On the far flank of a pool cleaner, three side gears need a plate that keeps them on their axes and supports the outer ends of two fixed 8 mm pins, each loaded with up to 170 N at motor stall. From a point on the floor 130 mm behind the front axle, the gears' centres are at −60.3, −1.6 and 57 mm, 50.7, 44.7 and 51 mm high, with pins in the first two that reach 3 mm past the four posts' end faces; the posts are at −31 and 31 mm (78 mm high), −33 mm (17 mm high) and 29 mm (16 mm high). Wheels of 44 and 48.4 mm radius turn at −130 and 131 mm, and an outer cover screws on at −62 and 60 mm, 41 mm high, seated 8.5 mm outside the post faces; 50,000 a year, under water.

One 3 mm ABS moulding closes the train and bears the pins. Its outline is waisted and stays 4 mm clear of both wheel rims.

The pins need more depth than the plate has, so 11 mm bosses on the outside make blind seats 3.6 mm deep. A closed seat also stops the pins working out. Of the 3 mm of pin in the seat, the seat's lead-in takes 0.5 mm and the chamfer of an 8 mm ISO 2338 pin about 1.6 mm. With 170 N on about 8 × 0.9 mm, the pressure is 23.6 MPa, about 60% of ABS's yield stress of about 40 MPa, and only at stall. The third gear's position has the same seat, though no pin reaches it.

Two ribs, 3.5 mm high, run along the outer face and stiffen the span between the posts. The four post holes are 3.9 mm for clearance. Two taller bosses rise to the cover's seat, with 2.3 mm pilots for its screws. The one at −62 mm sets the width of the pin bosses: at 13 mm, the width of the gears' hubs, the first would stand only 0.15 mm from it, and the mould's steel between them would break. At 11 mm there is 1.15 mm of steel there and 1.4 mm of wall round the seats. Round each gear's thrust face the plate is recessed by 0.6 mm, so the gate mark beside the gear's hub does not rub.

CAD program (CadQuery, mm):

```python
"""Far gear plate.

x and y are the brief's places along the cleaner and heights. z = 0 is the cleaner's centre plane.
The plate is drawn with +z outward and mirrored at the end, so that the finished part's outer side points to -z and the posts' end faces lie at z = -128.
"""

import math
import cadquery as cq

WALL = 2.5
SEAT_DRAFT = 0.55
PLAY = 0.2
CLEAR = 3.9
SMALL_PILOT = 2.3
SMALL_BOSS = 6.2
MODULE = 2
GEAR_FACE = 10.5
FRONT_TEETH, OUTER_TEETH, MIDDLE_TEETH, REAR_TEETH = 40, 30, 29, 44
FRONT_R, REAR_R = 1.1 * FRONT_TEETH, 1.1 * REAR_TEETH
FRONT, REAR = (-130, FRONT_R), (131, REAR_R)
FRONT_GEAR_RISE, REAR_GEAR_RISE = 5.5, 2  # the gears pass under the track's teeth
SHAFT, HUB, HUB_PROUD = 8, 13, 0.25
PIN_BOSS = 11  # narrower than the hubs, to leave steel in the mould beside the cover's screw boss
GATE_RELIEF = 22
GATE_ROOM = 0.6
HUB_LENGTH = GEAR_FACE + 2 * HUB_PROUD
GEAR_SEAT_Y = 116.5
PLATE_Y = GEAR_SEAT_Y + HUB_LENGTH + 0.5
PLATE_OUT = PLATE_Y + 3
POSTS = [(-31, 78), (31, 78), (-33, 17), (29, 16)]
PLATE_HOLES = [(-62, 41), (60, 41)]
PLATE_ENDS, PLATE_TOPS, PLATE_FOOT, PLATE_BOTTOM, WHEEL_GAP = (-106, 105), (87.5, 94), 97, 3, 1.5
PLATE_SEAT_Y = 136.5


def slope(degrees):
    return math.tan(math.radians(degrees))


def polar(radius, degrees, centre=(0, 0)):
    return centre[0] + radius * math.cos(math.radians(degrees)), centre[1] + radius * math.sin(math.radians(degrees))


def bearing(a, b):
    return math.degrees(math.atan2(b[1] - a[1], b[0] - a[0]))


def between(a, ra, b, rb, way):
    """Centre of the gear that meshes with those at a and b; way 1 lies above their line, -1 below."""
    span = math.dist(a, b)
    return polar(ra, bearing(a, b) + way * math.degrees(math.acos((ra * ra + span * span - rb * rb) / (2 * ra * span))), a)


FRONT_GEAR = polar(MODULE * (FRONT_TEETH + OUTER_TEETH) / 2, FRONT_GEAR_RISE, FRONT)
REAR_GEAR = polar(MODULE * (REAR_TEETH + OUTER_TEETH) / 2, 180 - REAR_GEAR_RISE, REAR)
MIDDLE_SPAN = MODULE * (OUTER_TEETH + MIDDLE_TEETH) / 2
MIDDLE_GEAR = between(FRONT_GEAR, MIDDLE_SPAN, REAR_GEAR, MIDDLE_SPAN, -1)
GEAR_CENTRES = [FRONT_GEAR, MIDDLE_GEAR, REAR_GEAR]


def post(places, d, z0, z1, draft=SEAT_DRAFT):
    """Round bosses or cored holes, d across at z0 and tapering toward z1."""
    height = abs(z1 - z0)
    cone = cq.Solid.makeCone(
        d / 2, d / 2 - height * slope(draft), height, cq.Vector(0, 0, 0), cq.Vector(0, 0, 1 if z1 > z0 else -1)
    )
    return cq.Workplane("XY", origin=(0, 0, z0)).pushPoints(places).eachpoint(lambda loc: cone.moved(loc), True)


def plate(inset, ends=0.0):
    """The waisted plate between the wheels."""
    (x0, x1), (z0, z1), back = PLATE_ENDS, PLATE_TOPS, inset + ends
    thickness = PLATE_OUT - PLATE_Y
    body = (
        cq.Workplane("XY", origin=(0, 0, PLATE_Y))
        .polyline([
            (x0 + back, z0 - inset),
            (x0 + back, FRONT[1]),
            (back - PLATE_FOOT, FRONT[1] - 5),
            (back - PLATE_FOOT, PLATE_BOTTOM + inset),
            (PLATE_FOOT - back, PLATE_BOTTOM + inset),
            (PLATE_FOOT - back, REAR[1] - 5),
            (x1 - back, REAR[1]),
            (x1 - back, z1 - inset),
        ])
        .close()
        .extrude(thickness)
    )
    for (x, y), radius in ((FRONT, FRONT_R), (REAR, REAR_R)):
        wheel = cq.Workplane("XY", origin=(x, y, PLATE_Y)).circle(radius + WHEEL_GAP + inset).extrude(thickness)
        body = body.cut(wheel)
    return body


part = plate(WALL, 3).union(post(PLATE_HOLES, SMALL_BOSS + 0.2, PLATE_OUT, PLATE_SEAT_Y))

# straight ribs from x = -72 to 70
for z in (27, 68):
    part = part.union(cq.Workplane("XY", origin=(-1, z, PLATE_OUT)).rect(142, 1.6).extrude(3.5, taper=0.6))

# a shallow recess round each thrust face, for the vestige of the gear's gate
part = part.cut(post(GEAR_CENTRES, GATE_RELIEF, PLATE_Y, PLATE_Y + GATE_ROOM, 30))
part = part.union(post(GEAR_CENTRES, HUB + 1, PLATE_Y + GATE_ROOM, PLATE_Y, 30))

# blind seats, so that the gear pins cannot work out
part = (
    part.union(post(GEAR_CENTRES, PIN_BOSS, PLATE_OUT, PLATE_OUT + 2.8))
    .cut(post(GEAR_CENTRES, SHAFT + PLAY, PLATE_Y, PLATE_OUT + 0.6))
    .cut(post(GEAR_CENTRES, SHAFT + PLAY + 2 * 0.5, PLATE_Y, PLATE_Y + 0.6, 45))  # lead-in
)

screw_holes = (
    cq.Workplane("XY", origin=(0, 0, PLATE_Y)).pushPoints(POSTS).circle(CLEAR / 2).extrude(PLATE_OUT - PLATE_Y)
)
part = part.cut(screw_holes).cut(post(PLATE_HOLES, SMALL_PILOT, PLATE_SEAT_Y, PLATE_Y))

result = part.mirror("XY")
```
